This part closes the rear of a round iron can in which compression springs push a disc towards it. In service a rod holds the disc, and the part carries no spring force. The can's rear face is Ø324 outside and Ø292 inside, with twelve M8 threads on a Ø308 circle.

While the rod is being connected or removed, the disc must be held from outside through this part against 16 kN, by two M10 screws within 60 mm of the axis. The disc comes within 3.5 mm of the can's rear face. As it moves through 206 mm, air has to get in and out. The surroundings are dusty. 300 are required yearly.

In service this is only a cover; the repair case sizes it. Two tapped M10 holes on a Ø100 circle take the screws that hold the disc. Taken as a ring load of 16 kN on a plate resting on its screw circle, that bends 10 mm of steel to about 140 MPa. It is more beside the two holes, which I accept in S235 for a rare repair. The ten millimetres also give each M10 a full diameter of thread for its 8 kN.

With the screws out, the same two holes let the can breathe, so no separate vent is needed. Left open, they would draw in dust with the air, so each takes a felt plug 12 mm in diameter and 10 mm long. It is pressed into the thread once the rod is connected and the M10 screws are out, flush with both faces so that it clears the disc. A hook pulls it out when the screws are needed again. Inside the can air passes round the disc, so the felt has to let through only what the Ø40 rod displaces, 0.26 l over the 206 mm.

The disc comes too close for anything to stand inwards, so the part is flat. It is cut by laser to Ø324, flush with the can, with twelve 9 mm holes for the M8 screws. The holes are drilled and the M10 pair tapped afterwards.

The part in build123d (millimetres):

```python
"""Balancer lid."""

import math
from dataclasses import dataclass
from build123d import *

DRAFT = 1.5
STOCK = 3  # on cast faces that are machined
LEAD_IN = 1
CUTTER_R = 10  # corners of milled flats
THREADS = {3: (0.5, 3.4, 6.5, 5.5, 2.5), 4: (0.7, 4.5, 8, 7, 3), 5: (0.8, 5.5, 10, 8.5, 4), 6: (1, 6.6, 11, 10, 5), 8: (1.25, 9, 15, 13, 6),
           10: (1.5, 11, 18, 16, 8), 12: (1.75, 13.5, 20, 18, 10), 16: (2, 17.5, 26, 24, 14), 20: (2.5, 22, 33, 30, 17), 24: (3, 26, 40, 36, 19)}
CAN_D = 324
LID_T, LID_SCREWS, LID_JACK_HOLES = 10, (308, 12, 8), (100, 2, 10)
SLOPE = math.tan(math.radians(DRAFT))
WAYS = {"+x": ((0, 1, 0), (1, 0, 0)), "-x": ((0, 1, 0), (-1, 0, 0)), "+y": ((1, 0, 0), (0, 1, 0)), "-y": ((1, 0, 0), (0, -1, 0)), "+z": ((1, 0, 0), (0, 0, 1)), "-z": ((1, 0, 0), (0, 0, -1))}


def facing(way, x=0, y=0, z=0, turn=0):
    """The plane through a point that looks one way, turned about its normal."""
    return Plane(Plane((x, y, z), *WAYS[way]).location * Rot(0, 0, turn))


def moved(plane, x=0, y=0, z=0, flip=False):
    return Plane(plane.location * Pos(x, y, z) * Rot(180 * flip, 0, 0))


def polar(radius, angle):
    return radius * math.cos(math.radians(angle)), radius * math.sin(math.radians(angle))


def circle_of(diameter, angles):
    """Points on a pitch circle: at the given angles, or so many evenly, starting half a pitch from x."""
    if isinstance(angles, int):
        angles = [360 * (k + 0.5) / angles for k in range(angles)]
    return [polar(diameter / 2, a) for a in angles]


def pair_of(pitch):
    return [(-pitch / 2, 0), (pitch / 2, 0)]


def joined(arcs):
    """The face inside arcs (start, middle, end) that straight lines join; its normal is +z."""
    edges = []
    for (a, middle, b), following in zip(arcs, arcs[1:] + arcs[:1]):
        if (a - b).length > 1e-6:
            edges.append(Edge.make_three_point_arc(a, middle, b))
        edges.append(Edge.make_line(b, following[0]))
    face = Face(Wire(edges))
    return face if face.normal_at().Z > 0 else -face


def rounded(points):
    """A polygon whose corners (x, y, radius) are rounded."""
    arcs = []
    for before, (x, y, *radius), after in zip(points[-1:] + points[:-1], points, points[1:] + points[:1]):
        at, r = Vector(x, y), radius[0] if radius else 0
        u, v = (Vector(*before[:2]) - at).normalized(), (Vector(*after[:2]) - at).normalized()
        half = math.radians(u.get_angle(v)) / 2
        arcs.append((at + u * (r / math.tan(half)), at + (u + v).normalized() * (r / math.sin(half) - r), at + v * (r / math.tan(half))) if r else (at, at, at))
    return joined(arcs)


def tangent(a, b):
    """Angle of the outward normal of the line that runs from circle a to circle b."""
    return math.degrees(math.atan2(b[1] - a[1], b[0] - a[0]) - math.acos((a[2] - b[2]) / math.dist(a[:2], b[:2])))


def belt(circles, inset=0):
    """The outline that runs anticlockwise round circles (x, y, radius); a negative radius is a hollow."""
    arcs = []
    for before, (x, y, r), after in zip(circles[-1:] + circles[:-1], circles, circles[1:] + circles[:1]):
        start, end = tangent(before, (x, y, r)), tangent((x, y, r), after)
        sweep = (end - start) % 360 if r > 0 else -((start - end) % 360)
        arcs.append(tuple(Vector(x, y) + Vector(*polar(r - inset, start + sweep * f)) for f in (0, 0.5, 1)))
    return joined(arcs)


def oblong(x0, x1, y0, y1, radius=0):
    return rounded([(x0, y0, radius), (x1, y0, radius), (x1, y1, radius), (x0, y1, radius)])


def centred(length, width, radius=0):
    return oblong(-length / 2, length / 2, -width / 2, width / 2, radius)


def disc(radius, x=0, y=0):
    return Face(Wire.make_circle(radius, Plane((x, y, 0))))


def prism(face, plane, start, end, mode=Mode.ADD):
    extrude(plane.offset(start) * face, end - start, dir=plane.z_dir, mode=mode)


def barrel(diameter, plane, start, end, mode=Mode.ADD):
    prism(disc(diameter / 2), plane, start, end, mode)


def cutter(profile, plane=Plane.XY):
    """The room that a turning tool of this section clears."""
    return Solid.revolve(plane.location * Rot(90, 0, 0) * rounded(profile), 360, Axis(plane.origin, plane.z_dir))


@dataclass(frozen=True)
class Pad:
    """A faced ring."""
    plane: Plane
    outer: float
    inner: float = 0
    stock: float = STOCK

    def rooms(self):
        return [cutter([(self.inner / 2, 0), (self.outer / 2, 0), (self.outer / 2, self.stock + 1), (self.inner / 2, self.stock + 1)], self.plane)]


@dataclass(frozen=True)
class Flat:
    """A faced oblong."""
    plane: Plane
    length: float
    width: float
    stock: float = STOCK

    def rooms(self):
        return [Solid.extrude(self.plane * centred(self.length, self.width, CUTTER_R), self.plane.z_dir * (self.stock + 1))]


@dataclass(frozen=True)
class Spigot:
    """A faced ring round a spigot with a lead-in."""
    plane: Plane
    outer: float
    d: float
    height: float

    def rooms(self):
        r, top = self.d / 2, self.height + STOCK + 1
        return [cutter([(r, 0), (self.outer / 2, 0), (self.outer / 2, top), (r - LEAD_IN, top), (r - LEAD_IN, self.height), (r, self.height - LEAD_IN)], self.plane)]


@dataclass(frozen=True)
class Seat:
    """An H7 bore with a lead-in; rough is the hole that it starts from."""
    plane: Plane
    d: float
    depth: float
    rough: float = 0
    lead: float = LEAD_IN

    def rooms(self):
        r = self.d / 2
        return [cutter([(0, -self.depth), (r, -self.depth), *([(r, -self.lead)] if self.lead else []), (r + self.lead, 0), (0, 0)], self.plane)]


@dataclass(frozen=True)
class Slot:
    """A blind slot with round ends, along the plane's x."""
    plane: Plane
    length: float
    width: float
    depth: float

    def mouth(self):
        return self.plane * belt([(*centre, self.width / 2) for centre in pair_of(self.length - self.width)])

    def rooms(self):
        return [Solid.extrude(self.mouth(), self.plane.z_dir * -self.depth)]


@dataclass(frozen=True)
class BackFaces:
    """Seats for a ring of screw heads, cut from the rim by a disc cutter."""
    plane: Plane
    points: list
    seat: float
    cutter: float
    width: float = 4

    def centres(self):
        return [Vector(p) + Vector(p).normalized() * (self.cutter - self.seat) / 2 for p in self.points]

    def rooms(self):
        return [Solid.make_cylinder(self.cutter / 2, self.width, moved(self.plane, c.X, c.Y)) for c in self.centres()]


@dataclass(frozen=True)
class Holes:
    """Drilled holes; depth is that of the full diameter."""
    plane: Plane
    points: list
    d: float
    depth: float
    through: bool = False
    thread: tuple = ()  # diameter, pitch, depth
    spot: tuple = ()  # diameter, depth below the plane, metal above it
    reamed: bool = False

    def places(self, lift=0):
        return [self.plane.location * Pos(x, y, lift) for x, y in self.points]

    def rooms(self):
        r, top = self.d / 2, self.spot[2] if self.spot else 0
        mouth, level = ([(self.spot[0] / 2, top), (self.spot[0] / 2, -self.spot[1])], -self.spot[1]) if self.spot else ([], top)
        if self.thread:
            major, _, length = self.thread
            wall = [(major / 2, level), (major / 2, -length)] + ([(r, -length), (r, -self.depth)] if length < self.depth else [])
        else:
            wall = [(r, level), (r, -self.depth)]
        drill = cutter([(0, top), *mouth, *wall, (0, -self.depth - (0 if self.through else 0.6 * r))])
        return [place * drill for place in self.places()]


def tapped(plane, points, size, length, through=False, spot=(), pitch=None):
    pitch = pitch or THREADS[size][0]
    return Holes(plane, points, round(size - pitch - 0.001, 1), length if through else length + 3 * pitch, through, (size, pitch, length), spot)


def cleared(plane, points, size, depth, sunk=None, above=0):
    """Clearance holes; sunk gives them a spot face or counterbore of that depth."""
    return Holes(plane, points, THREADS[size][1], depth, True, spot=(THREADS[size][2], sunk, above) if sunk is not None else ())


def machine(*features):
    """Mills the faces, then bores, then drills."""
    for kinds in ((Pad, Flat, Spigot, BackFaces), Seat, (Slot, Holes)):
        rooms = [room for feature in features if isinstance(feature, kinds) for room in feature.rooms()]
        if rooms:
            add(rooms, mode=Mode.SUBTRACT)


def level(low, high, reach=600):
    """A slab across y that thins from the parting, so that its level faces draw."""
    return rounded([(0, low), (reach, low + reach * SLOPE * 0.7), (reach, high - reach * SLOPE * 0.7), (0, high), (-reach, high - reach * SLOPE * 0.7), (-reach, low + reach * SLOPE * 0.7)])


def flange_holes(screws, thickness, sunk=None):
    return cleared(facing("+z", z=thickness), circle_of(*screws[:2]), screws[2], thickness, sunk)


def wall(plane, length, height, t):
    """A flange bent up at a radius of one thickness; the plane's origin is its outer corner, and x points inward."""
    with BuildSketch() as section:
        with BuildLine():
            RadiusArc((2 * t, 0), (0, 2 * t), 2 * t)
            Polyline((0, 2 * t), (0, height), (t, height), (t, 2 * t))
            RadiusArc((t, 2 * t), (2 * t, t), -t)
            Line((2 * t, t), (2 * t, 0))
        make_face()
    prism(section.face(), Plane(plane.origin, plane.x_dir, plane.x_dir.cross(plane.z_dir)), -length / 2, length / 2)


# The tapped pair vents the can through felt plugs, 12 x 10, which come out for the two screws that hold the disc.
LID_HOLES = (flange_holes(LID_SCREWS, LID_T), tapped(facing("+z", z=LID_T), circle_of(*LID_JACK_HOLES[:2]), LID_JACK_HOLES[2], LID_T, through=True))

with BuildPart() as lid:
    barrel(CAN_D, Plane.XY, 0, LID_T)
    machine(*LID_HOLES)

result = lid.part
```
